A small crank turns 12.6 times a minute in a toy and moves a slotted lever by 3.4 mm to each side of its axis. Datum: the crank's outer face on its axis, z toward the gearbox.

The lever is 2.6 mm thick, with a slot of 4.15 mm, and lies at z -2.9 to -0.3. Behind it a rod's plate starts at z -3.3. The gearbox wall begins at z 4.3 and has a 6.6 mm bore, 3 mm long, which is the bearing. A 3 mm knurled steel shaft comes from inside and ends at z 1.4. A coil spring, 4.6 mm inside and 6 mm outside, pushes with 9.6 N on a seat at z 10.2.

On the side opposite the lever's pin, another part passes 5 mm from the axis. If the toy is held, the lever presses with 96 N; the shaft brings about 100 mN m.

The 96 N sets the pin. At 4 mm across with a 1.6 mm core, and loaded 1.55 mm from its root, it sees 96 x 1.55 / 6.1 = 24 MPa, comfortable for acetal. It is 2.8 mm long, which reaches through nearly all of the lever and stays 0.5 mm off the plate.

The web is a disc of 10.2 mm, set 0.6 mm toward the pin. It reaches only 4.5 mm on the other side, inside the 5 mm limit; a centred disc would need a radius of 5.7 mm to carry the pin with the same margin, and would collide.

One long hub does three jobs. At about 6.4 mm it turns in the wall's bore, its end is the spring's seat, and a 4.4 mm spigot centres the coil. A 2.97 mm bore, 10.3 mm long, grips the knurled shaft, and a 2 mm hole lets the air out during pressing.

It is moulded in one piece, parted on the face that carries the pin.

CAD program (FreeCAD, mm):

```python
"""Cycle crank."""

import math
import FreeCAD as App
import Part
from FreeCAD import Vector

CYCLE_THROW = 3.4
CRANK_PIN_D = 4
CLUTCH_SEAT_Y = 11.5
CRANK_Y = 1.3
CRANK_T = 4
CRANK_WEB = 2.4
CYCLE_PIN_L = 2.8
CYCLE_WEB_OFFSET = 0.6  # the web is set off toward its pin, so that it clears the part that passes on the opposite side
CYCLE_SHAFT_D = 3
CYCLE_SHAFT_Y = 2.7
CRANK_HUB_D = 6.4


def disc(x, d, start, end, draft):
    """A round disc that is d across at its start; it narrows toward the end by the draft."""
    height = end - start
    return Part.makeCone(d / 2, d / 2 - height * math.tan(math.radians(draft)), height, Vector(x, 0, start))


def boss(d, start, end, draft=0.7):
    """A round boss that is d across at its free end."""
    return disc(0, d + 2 * (end - start) * math.tan(math.radians(draft)), start, end, draft)


def bore(d, start, end):
    """A bore with a lead-in at its start."""
    shaft = Part.makeCylinder(d / 2, start - 0.3 - end, Vector(0, 0, end))
    lead_in = Part.makeCone(d / 2, d / 2 + 0.3, 0.3, Vector(0, 0, start - 0.3))
    return shaft.fuse(lead_in)


seat = CLUTCH_SEAT_Y - CRANK_Y

web = disc(CYCLE_WEB_OFFSET, 2 * (CYCLE_THROW - CYCLE_WEB_OFFSET) + CRANK_PIN_D + 0.6, 0, CRANK_WEB, 1)
crank = web.multiFuse([
    disc(0, CRANK_HUB_D + 1.6, CRANK_WEB, CRANK_T, 1),
    Part.makeCylinder(CRANK_PIN_D / 2, CYCLE_PIN_L, Vector(CYCLE_THROW, 0, -CYCLE_PIN_L)),
    boss(CRANK_HUB_D - 0.1, CRANK_T, seat, 0.55),
    boss(4.4, seat, seat + 1.5),  # centres the spring
]).removeSplitter()

crank = crank.cut(disc(CYCLE_THROW, 1.6, -CYCLE_PIN_L, -0.3, 1))
crank = crank.cut(bore(CYCLE_SHAFT_D - 0.03, seat + 1.5, CYCLE_SHAFT_Y - CRANK_Y))
crank = crank.cut(Part.makeCylinder(1, CRANK_WEB))  # vent

result = crank.removeSplitter()
Part.show(result)
```
